The rising rod of a stack lifter: a pinion drives it, and a round head on top carries 300 g of cake layers.

Datum at rest: the head's underside, z = 0; the rod's back plane, y = 0, teeth toward +y.
- Head: has a pocket 14.3 x 10.3 mm, 1.5 deep, and one M3 screw from above at y = 5.
- Pinion: module 2, 18 teeth, 14 mm wide, axis at y = 26, z = -21. It can push with 83 N at a stall.
- Guide: a T-slot, 20.6 mm wide and 3.6 deep at the back, with a 14.6 mm neck. Below z = -22 the neck is 20.6 mm wide too; the ledge there must stop the rod.
- Stroke: 70 mm up.
- The floor is at z = -97.
- Wanted: one a year, running without grease.

The section follows the T-slot: a 14 mm wide toothed bar on a flange 20 mm wide and 3 thick, with 0.3 mm of play a side. The flange takes the tooth's side thrust, 83 x tan 20° = 30 N, against the slot's back.

At the top of the stroke the pinion meets the rod 91 mm below the head. The rod therefore ends at z = -95, 2 mm above the floor, and is 96.5 mm long with the part that enters the head.

At its foot a lug 3 mm high fills the full 20 mm width. Its top rests at -92 and meets the ledge at -22, exactly 70 mm up, so the stop needs no extra piece.

The pitch line lies 8 mm from the back, 18 from the pinion's axis, and the tooth gaps are cut a little wide for play. It is printed solid in PETG, on its back, so that the layers run along the rod. A metal insert in its top takes the head's screw.

The part in FreeCAD (millimetres):

```python
"""Pusher rack."""

import math

import FreeCAD as App
import Part
from FreeCAD import Vector

RIGHT = Vector(1, 0, 0)

MID_Z = 107
MODULE = 2
BACKLASH = 0.3
TOOTH_W = 14
RACK_Z = 12
RACK_PITCH_H = 8
RACK_FLANGE_W = 20
RACK_FLANGE_T = 3
RACK_LUG = 3
PINION_Z = 86
HEAD_POCKET = 1.5
RACK_L, RACK_H = MID_Z + HEAD_POCKET - RACK_Z, RACK_PITCH_H + MODULE


def block(x, y, z):
    """A box between two values on each axis."""
    return Part.makeBox(abs(x[1] - x[0]), abs(y[1] - y[0]), abs(z[1] - z[0]), Vector(min(x), min(y), min(z)))


def bore(point, z, d, depth):
    """A hole that goes in from the point, against the z direction."""
    return Part.makeCylinder(d / 2, depth, point, z * -1)


def insert_hole(point, z, depth, m=3):
    return bore(point, z, m + 1, depth)


def make_pusher_rack():
    """x runs up it from its foot, which is z = -95 in the brief; z runs from its back to its teeth, as the brief's y does.

    MID_Z, RACK_Z and PINION_Z are heights above the table, which lies 107 below the head's underside at rest.
    """
    pitch, slope, root = math.pi * MODULE, math.tan(math.radians(20)), RACK_PITCH_H - 1.25 * MODULE
    gap = lambda z: pitch / 4 + BACKLASH / 4 + (z - RACK_PITCH_H) * slope

    rack = block((0, RACK_L), (-TOOTH_W / 2, TOOTH_W / 2), (0, RACK_H))
    gaps = []
    for k in range(-12, 3):
        x = PINION_Z - RACK_Z + k * pitch
        corners = [(-gap(root), root), (gap(root), root), (gap(RACK_H), RACK_H), (-gap(RACK_H), RACK_H)]
        points = [Vector(x + dx, -TOOTH_W / 2, z) for dx, z in corners]
        profile = Part.Face(Part.makePolygon(points + points[:1]))
        gaps.append(profile.extrude(Vector(0, TOOTH_W, 0)))
    rack = rack.cut(gaps)

    flange = block((0, RACK_L - HEAD_POCKET), (-RACK_FLANGE_W / 2, RACK_FLANGE_W / 2), (0, RACK_FLANGE_T))
    lug = block((0, RACK_LUG), (-RACK_FLANGE_W / 2, RACK_FLANGE_W / 2), (0, root))
    rack = rack.multiFuse([flange, lug]).removeSplitter()
    return rack.cut(insert_hole(Vector(RACK_L, 0, RACK_H / 2), RIGHT, depth=6.5))


result = make_pusher_rack()
Part.show(result)
```
